- One of two free-rolling wheels on a toy cart; each turns together with its axle.
- Datum: the cart's middle plane, with x outward.
- The axle is plain 2 mm steel wire, 22 mm above the ground, with its end at x = 41.
- The cart's side ends at x = 32.5. Between it and the wheel goes a ring that grips the wire, 5 across and 2.5 long, which needs about 1 mm of play. The wheel pushes this ring to its place as it goes on.
- Room: out to x = 50.
- Load: up to 36 N on one wheel when a hand leans in the cart; about 1 N in use.
- The axle's end may not be exposed to a child's fingers.
- It goes on without tools or glue. 40,000 a year.

The axle's height makes the wheel 44 mm across. It is injection-moulded in PP, which is tough and stretches over a tight fit without cracking.

The bore is 1.9 mm on 2 mm wire, 5 mm deep and blind. Its floor does two jobs: it covers the wire's end with 1 mm of plastic, and it stops the wheel in the right place with no measuring. The inner face then lies at x = 36, which leaves the ring its 1 mm.

The rim, 4 mm wide, lies within the length of the bore, so a load on the ground hardly tries to tilt the wheel on its axle. The grip will fall as the plastic creeps; that is to be tested.

A 1.2 mm web closes the side toward the cart. Outside, six ribs, 0.8 thick and 2 high, stiffen it without thick sections that would sink. The rim, the hub and the ribs have 1 degree of draft; the bore stays straight, for an even grip. Straight ribs would drag along their full 2 mm as the wheel leaves the mould; with 1 degree on each flank they go from 0.8 at the web to 0.73 at their free edge.

The part in build123d (millimetres):

```python
"""Wheel. Its closed face, at the top, looks toward the cart. The axle's end stops on the bore's floor.

z = 0 is the rim's outer face, 40 from the cart's middle plane, and z runs toward the cart: x = 40 - z.
"""

import math
from build123d import *

BORE_LEAD_IN = 0.3
TIGHT_BORE = 1.9
AXLE_L = 82
EDGE_R = 0.7
ROOT_R = 0.4
WALL = 1.2
DRAFT = 1
WHEEL_D, WHEEL_W, WHEEL_X = 44, 4, 40  # WHEEL_X: the rim's outer face, from the middle
HUB_CAP = 1  # closes the wheel's bore over the axle's end
WHEEL_HUB_D, RIB_T, RIB_H, RIB_ROOT_R, RIBS = 5, 0.8, 2, 0.3, 6


def lean(height, draft=DRAFT):
    """How far a drafted wall leans over that height."""
    return height * math.tan(math.radians(draft))


rim, web, hub = WHEEL_D / 2, WHEEL_W - WALL, WHEEL_HUB_D / 2
floor = WHEEL_X - AXLE_L / 2
cap = floor - HUB_CAP
with BuildPart() as rib:  # its flanks lean, so that it leaves the mould
    root, tip = RIB_T / 2, RIB_T / 2 - lean(RIB_H)
    with BuildSketch(Plane.YZ.offset(hub - WALL / 2)):
        Polygon((-tip, web - RIB_H), (tip, web - RIB_H), (root, web), (-root, web), align=None)
    extrude(amount=rim - hub)
with BuildPart() as wheel:
    with BuildSketch(Plane.XZ) as section:
        Polygon((0, cap), (hub, cap), (hub + lean(web - cap), web), (rim - WALL - lean(web), web), (rim - WALL, 0), (rim, 0), (rim - lean(WHEEL_W), WHEEL_W), (0, WHEEL_W), align=None)
        fillet(section.vertices().group_by(Axis.Y)[-1].sort_by(Axis.X)[-1], EDGE_R)
        fillet(section.vertices().group_by(Axis.Y)[0].sort_by(Axis.X)[-1], EDGE_R)
        fillet(section.vertices().filter_by_position(Axis.Y, web, web), ROOT_R)
    revolve(axis=Axis.Z)
    with PolarLocations(0, RIBS):
        add(rib.part)
    fillet(wheel.edges().filter_by(GeomType.LINE).filter_by_position(Axis.Z, web, web), RIB_ROOT_R)
    with Locations((0, 0, WHEEL_W)):
        CounterSinkHole(TIGHT_BORE / 2, TIGHT_BORE / 2 + BORE_LEAD_IN, depth=WHEEL_W - floor, counter_sink_angle=90)
    fillet(wheel.edges(Select.LAST).filter_by_position(Axis.Z, floor, floor), RIB_ROOT_R)

result = wheel.part
```
